The transistors of a robot joint's drive board lose up to about 20 W (my estimate) inside a closed housing. This part leads that heat into the motor's aluminium end shield. 360 a year.

Datum: the shield's rear face, z = 0, and the joint's axis. The shield is Ø138 and has two M4 threads at x = ±17, y = −57. The board's underside is at z = 51; its transistors lie within x = ±25, y = −24 to −51. Motor terminals come through it at y = −58. A 3 mm putty pad, 6 W/m K, goes between; it works at 10 to 50 % squeeze, and the stack varies by ±0.35 mm.

Keep clear of the brake, Ø96 up to z = 22, and of a plate at z = 32 to 36, notched 54 mm wide from its rim in to y = −48. An encoder ring turns above it: Ø60 at z = 38 to 42, then Ø43 up to 46.

Seen from the side, the heat's path is one constant section: up past the brake, through the plate's notch, then inward under the transistors. So I extrude it in 6063, which conducts well, and saw off 50 mm lengths. A year's need is only 18 m of bar.

The column is 14 mm thick, from y = −64 to −50, 2 mm clear of the brake. Over 37 mm it costs 0.037 / (200 × 0.0007) = 0.26 K/W. The arm runs 1 mm above the plate and thins toward its tip to pass over the encoder ring.

Foot and top are milled, because sawn or extruded height would upset the pad. The top at 48.7 leaves 2.3 mm, so the pad is squeezed by 12 to 35 % over the whole tolerance. It adds about 0.28 K/W.

Behind the arm the top steps down to 43. There two M4 x 50 screws have their heads, under the terminals.

The part in CadQuery (millimetres):

```python
"""Heat bridge."""

import cadquery as cq

CLEAR = {2.5: 2.9, 3: 3.4, 4: 4.5, 5: 5.5, 6: 6.6, 8: 9, 10: 11, 12: 13.5, 16: 17.5}

shield_z = (129, 147)
posts = (32, 15, 15)
encoder = (60, 8)
plate = 4
plate_z = shield_z[1] + posts[0]
board_z = plate_z + plate + posts[1]

w, outer, inner, tip = 50, -64, -50, -24
riser, step = -52.5, 43
low, high = 37, 44
screws = [(-17, -57), (17, -57)]
screw = (4, 50)
pad = 2.3
top = board_z - shield_z[1] - pad
clear = -encoder[0] / 2 - 1

heat_bridge_outline = [
    (outer, 0),
    (inner, 0),
    (inner, low),
    (clear - high + low, low),
    (clear, high),
    (tip, high),
    (tip, top),
    (riser, top),
    (riser, step),
    (outer, step),
]

piece = (
    cq.Workplane("YZ")
    .polyline(heat_bridge_outline)
    .close()
    .extrude(w / 2, both=True)
    .copyWorkplane(cq.Workplane("XY", origin=(0, 0, step)))
    .pushPoints(screws)
    .hole(CLEAR[screw[0]], step)
)

result = piece
```
